Seals an electrical connection box to the end plate of a motor spindle. Datum: the middle of the box's base.

- Base: 80 x 50 mm, corners rounded 4 mm, flat on a flat plate. The plate ends at x = -36, so the box overhangs it by 4 mm on that side. One of the plate's own screws is sunk in a 10 mm recess at (31.8, 14.4), under the box.
- Power leads pass through a 32 mm opening at (9.5, 0).
- An earth stud and its lug stand in a 24 mm opening at (-21, -6).
- Four M4 screws at (-28, 12), (32, 0), (-7, 17) and (-7, -17). Each has a serrated washer between box and plate, 8 mm across and 0.85 mm thick over its teeth, which must bite into both metals to earth the box.
- Wood dust and splashes, IP54; traces of oil.
- One per spindle, 400 a year.

The washers set the gap, so they also set the rubber. Sheet of 1 mm is squeezed to 0.85 mm, or 15 percent, when the teeth meet metal. A much thicker sheet would hold the box off its washers and break the earth path. NBR stands the oil.

The outline follows the box, 80 x 50 mm with 4 mm corners, and the two large openings match those in its base. The screw holes are 8.5 mm, not the usual clearance for M4, so that each washer lies inside its hole and no rubber gets under the teeth. The narrowest web left is 1.55 mm, between the lower screw hole and the earth opening, which still cuts cleanly from sheet with a die. On the side where the box overhangs, the rubber seals on the 3 mm of plate between the earth opening and the plate's edge. The sheet is left whole over the plate screw's recess, with at least 3.2 mm of rubber all round it.

CAD program (build123d, mm):

```python
"""Power box gasket."""

from collections import namedtuple
from build123d import *

CENTRE = [(0, 0)]
Case = namedtuple("Case", "at w h height ways screws sockets")  # ways: (diameter, place) for the wires, then for the earth lug
POWER = Case((-44, 55), 80, 50, 19, [(32, (9.5, 0)), (24, (-21, -6))], [(-28, 12), (32, 0), (-7, 17), (-7, -17)], [(9.5, 0)])
GASKET = 1
BOX_RADIUS = 4
BOND_HOLE = 8.5
CUT = Mode.SUBTRACT


def boss(d, z0, z1, at=CENTRE, mode=Mode.ADD):
    with Locations(*[(x, y, (z0 + z1) / 2) for x, y in at]):
        Cylinder(d / 2, abs(z1 - z0), mode=mode)


def bore(d, z0, z1, at=CENTRE):
    boss(d, z0, z1, at, CUT)


def rounded(w, h, radius=BOX_RADIUS):
    with BuildSketch() as outline:
        RectangleRounded(w, h, radius)
    return outline.sketch


case = POWER
hole = BOND_HOLE

with BuildPart() as gasket:
    extrude(rounded(case.w, case.h), GASKET)
    for d, place in case.ways:
        bore(d, 0, GASKET, [place])
    bore(hole, 0, GASKET, case.screws)

result = gasket.part
```
